The rear axle of a push-along toy drives its flywheel through this gear, the first of the train.

- Mates with a 9-tooth pinion: module 0.5, 20° pressure angle, profile shift +0.35, 5.9 mm wide, centre distance 12.0 mm. The step-up must be 39 to 9.
- Sits on a knurled steel seat of 2.3 mm and turns with it. One face rests on a collar 3.2 mm across.
- From that collar to the case wall is 5.2 mm. The pinion starts 0.9 mm before the collar's face and ends 0.2 mm short of the wall.
- The case leaves a radius of 10.45 mm.
- Torque reaches 218 N mm when a child presses on the toy and the tyres skid. There is no clutch.
- It gets one greasing, for life.
- 200,000 a year.

Acetal runs quietly on little grease and moulds small teeth cleanly, so the gear is injection-moulded and needs no cutting.

The pinion's shift of +0.35 is answered by −0.35 here, which keeps the standard 12 mm centres. The 39 teeth reach 20.1 mm across and clear the case by 0.4 mm.

At 218 N mm each tooth takes 218 / 9.75 = 22 N. Over a width of 4.8 mm and a root 0.82 mm thick, that bends it to about 41 MPa, taking one tooth to carry all of it at its tip. The teeth therefore use nearly all the room between collar and wall.

A solid disc that thick would sink and pull the teeth out of round. The middle is cored out to a 1.7 mm web, with a rim about 1.4 mm thick under the teeth. The hub keeps its full length, so the 2.26 mm bore grips the knurl all the way.

CAD program (build123d, mm):

```python
"""Axle gear. The face that rests on the collar is at z = 0, and the case wall at z = -5.2.
AXLE_GEAR_Y and CASE_Y are measured from the toy's middle toward that wall.
"""

import math
from build123d import *

DRAFT = 1
MODULE = 0.5
WHEEL_TEETH = 39
SHIFT = 0.35
BACKLASH = 0.07
CASE_Y = 6.3
AXLE_GEAR_Y = (1.1, 5.9)
GEAR_TIGHT = 2.26
GEAR_WEB, GEAR_HUB_D, GEAR_RIM_D = 1.7, 4.6, 15


def polar(radius, angle, about=(0, 0)):
    return (about[0] + radius * math.cos(math.radians(angle)), about[1] + radius * math.sin(math.radians(angle)))


def peg(at, d, z0, z1, draft=DRAFT):
    """A round boss or hole along z, d across at z0, that narrows toward z1."""
    place, height = Plane((*at, z0), z_dir=(0, 0, z1 - z0)), abs(z1 - z0)
    return Solid.make_cone(d / 2, d / 2 - height * math.tan(math.radians(draft)), height, place) if draft else Solid.make_cylinder(d / 2, height, place)


def teeth(count, shift):
    """The outline of an involute spur gear at 20 degrees, a tooth on +x. Each gap ends in a round."""
    pitch, involute = MODULE * count / 2, lambda a: math.tan(a) - a
    base, tip, root = pitch * math.cos(math.radians(20)), pitch + MODULE * (0.95 + shift), pitch - MODULE * (1.25 - shift)
    half = (MODULE * (math.pi / 2 + 2 * shift * math.tan(math.radians(20))) - BACKLASH) / (2 * pitch) + involute(math.radians(20))
    foot = max(root, base - 0.1)
    flank = [(r, math.degrees(half - involute(math.acos(min(base / r, 1))))) for r in (foot, (foot + tip) / 2, tip)]
    with BuildSketch() as outline:
        with BuildLine():
            for k in range(count):
                a, step = 360 * k / count, 360 / count
                ThreePointArc(*(polar(r, a - h) for r, h in flank))
                Line(polar(tip, a - flank[2][1]), polar(tip, a + flank[2][1]))
                ThreePointArc(*(polar(r, a + h) for r, h in flank[::-1]))
                ThreePointArc(polar(foot, a + flank[0][1]), polar(root - 0.06, a + step / 2), polar(foot, a + step - flank[0][1]))
        make_face()
    return outline.sketch


def gear_hollow():
    """The ring that is cored out behind the axle gear's web."""
    far = AXLE_GEAR_Y[0] - CASE_Y
    return peg((0, 0), GEAR_RIM_D, far, -GEAR_WEB) - peg((0, 0), GEAR_HUB_D, -1, far - 1)


with BuildPart() as part:
    extrude(teeth(WHEEL_TEETH, -SHIFT), amount=AXLE_GEAR_Y[1] - AXLE_GEAR_Y[0], dir=(0, 0, -1))
    add(peg((0, 0), GEAR_HUB_D + 0.2, -1, AXLE_GEAR_Y[0] - CASE_Y + 0.3, 0))
    add([gear_hollow(), peg((0, 0), GEAR_TIGHT, -9, 9, 0)], mode=Mode.SUBTRACT)

result = part.part
```
